A light robot car steers by skidding, so its tyres must grip a smooth floor and yet scrub round in a turn. The rim's bed is 48.6 mm across and 22 mm wide, between flanges 53 mm across and 1.5 mm thick, and the tyre must go on without glue or tools. The axle runs 33.5 mm above the floor. Towards the car, a gearbox stands 17.4 mm from the wheel's middle plane; a hook on it comes as near as 16.3 mm, and the heads of its two mounting screws, which reach 25.5 mm out from the axle's middle, as near as 14.4 mm. Each tyre carries 2.3 N, with up to 2 N sideways, at 190 rpm indoors. The yearly need is 40,000.

With only 2.3 N on it, a solid tyre would hardly give, so I make it hollow, with a 2.4 mm wall that thins to 1.7 mm at the flanges' outer edges, in natural rubber for grip. The axle's height sets 67 mm across.

The two beads are moulded 47 mm in bore, 1.6 under the bed, and hold by their stretch alone; going over the flange they stretch 13%. Above the flanges the tyre widens to 26 mm and overhangs the rim by 0.5 mm on each side.

The tread is crowned, so a light wheel runs on its middle and scrubs less in a turn. It has 43 cross grooves 0.7 mm deep and five grooves round it, 0.6 deep, which leave about 1.7 mm of wall. It is pressed round a core between two tread plates that part in the middle groove, where the seam hardly shows. The finished tyre is stretched off the core.

The part in FreeCAD (millimetres):

```python
"""Tyre. A hollow tyre whose two beads grip the rim's barrel, between its flanges."""

import FreeCAD as App
import Part
from FreeCAD import Vector
from math import asin, atan2, cos, degrees, radians, sin, sqrt, tan

DRAFT = 1  # degrees; only the default of lean(), which no wall of the tyre uses
TYRE_D, TYRE_W, TYRE_WALL = 67, 26, 2.4  # wall
TREAD_CROWN, TYRE_SHOULDER, TREAD_FROM, TYRE_LIP = 33, 4, 29, 0.5  # radii of the section; where the cross grooves end
TREAD_BLOCKS, CROSS_GROOVE_W, CROSS_GROOVE_DEPTH = 43, 0.9, 0.7
RING_GROOVES, RING_GROOVE_W, RING_GROOVE_DEPTH, GROOVE_DRAFT = (-8.2, -3.7, 0, 3.7, 8.2), 0.8, 0.6, 10
RIM_D = 53
RIM_W = 25
FLANGE_T = 1.5
BARREL_D, TYRE_STRETCH = 48.6, 1.6  # the beads are moulded this much under the barrel
RIM_FACE = RIM_W / 2


def lean(height, angle=DRAFT):
    """How far a drafted wall leans over that height."""
    return height * tan(radians(angle))


def polygon(*points):
    """A face in the XZ plane through those (x, z) points."""
    corners = [Vector(x, 0, z) for x, z in points]
    return Part.Face(Part.makePolygon(corners + corners[:1]))


def tyre_outline(inset):
    """The tyre's section, inset from its skin and filled toward the axis."""
    centre = TYRE_D / 2 - TREAD_CROWN
    side = TYRE_W / 2 - inset
    radius = TYRE_SHOULDER - inset
    # the shoulder's arc touches both the side and the crown
    z = TYRE_W / 2 - TYRE_SHOULDER
    x = centre + sqrt((TREAD_CROWN - TYRE_SHOULDER) ** 2 - z ** 2)
    start = atan2(z, x - centre)
    middle = (start + radians(90)) / 2

    def shoulder(angle, sign):
        return Vector(x + radius * cos(angle), 0, sign * (z + radius * sin(angle)))

    low, high = Vector(x, 0, -side), Vector(x, 0, side)
    edges = [
        Part.LineSegment(Vector(0, 0, -side), low),
        Part.Arc(low, shoulder(middle, -1), shoulder(start, -1)),
        Part.Arc(shoulder(start, -1), Vector(centre + TREAD_CROWN - inset, 0, 0), shoulder(start, 1)),
        Part.Arc(shoulder(start, 1), shoulder(middle, 1), high),
        Part.LineSegment(high, Vector(0, 0, side)),
        Part.LineSegment(Vector(0, 0, side), Vector(0, 0, -side)),
    ]
    return Part.Face(Part.Wire([edge.toShape() for edge in edges]))


bead, flange, seat = (BARREL_D - TYRE_STRETCH) / 2, RIM_D / 2, RIM_FACE - FLANGE_T

ring_grooves = []
outer_half = RING_GROOVE_W / 2 + lean(RING_GROOVE_DEPTH, GROOVE_DRAFT)
inner_half = RING_GROOVE_W / 2 - lean(RING_GROOVE_DEPTH, GROOVE_DRAFT)
for z in RING_GROOVES:  # square to the tread, with drafted sides
    groove = polygon(
        (TREAD_CROWN - RING_GROOVE_DEPTH, -inner_half),
        (TREAD_CROWN + RING_GROOVE_DEPTH, -outer_half),
        (TREAD_CROWN + RING_GROOVE_DEPTH, outer_half),
        (TREAD_CROWN - RING_GROOVE_DEPTH, inner_half),
    )
    groove.rotate(Vector(0, 0, 0), Vector(0, -1, 0), degrees(asin(z / TREAD_CROWN)))
    groove.translate(Vector(TYRE_D / 2 - TREAD_CROWN, 0, 0))
    ring_grooves.append(groove)

inner = seat - TYRE_WALL
hollow = polygon(
    (0, -inner),
    (flange, -inner),
    (flange + TYRE_W / 2, -TYRE_W / 2 - inner),
    (flange + TYRE_W / 2, TYRE_W / 2 + inner),
    (flange, inner),
    (0, inner),
).common(tyre_outline(TYRE_WALL))

# the beads step in from the flanges, and the lips are chamfered at 45 degrees
lip = TYRE_W / 2 - TYRE_LIP
carcass = polygon(
    (bead, -seat),
    (flange, -seat),
    (flange, -lip),
    (flange + TYRE_W / 2, -TYRE_W / 2 - lip),
    (flange + TYRE_W / 2, TYRE_W / 2 + lip),
    (flange, lip),
    (flange, seat),
    (bead, seat),
).common(tyre_outline(0))
carcass = carcass.cut([hollow] + ring_grooves)
tyre = carcass.Faces[0].revolve(Vector(0, 0, 0), Vector(0, 0, 1), 360)

cross_section = polygon(
    (TREAD_FROM, -TYRE_W / 2 - 1),
    (TREAD_FROM + TYRE_W / 2, -TYRE_W / 2 - 1),
    (TREAD_FROM + TYRE_W / 2, TYRE_W / 2 + 1),
    (TREAD_FROM, TYRE_W / 2 + 1),
).cut(tyre_outline(CROSS_GROOVE_DEPTH)).Faces[0]
cross_section.translate(Vector(0, -CROSS_GROOVE_W / 2, 0))
cross_groove = cross_section.extrude(Vector(0, CROSS_GROOVE_W, 0))
tyre = tyre.cut([
    cross_groove.rotated(Vector(0, 0, 0), Vector(0, 0, 1), i * 360 / TREAD_BLOCKS)
    for i in range(TREAD_BLOCKS)
])

result = tyre
Part.show(result)
```
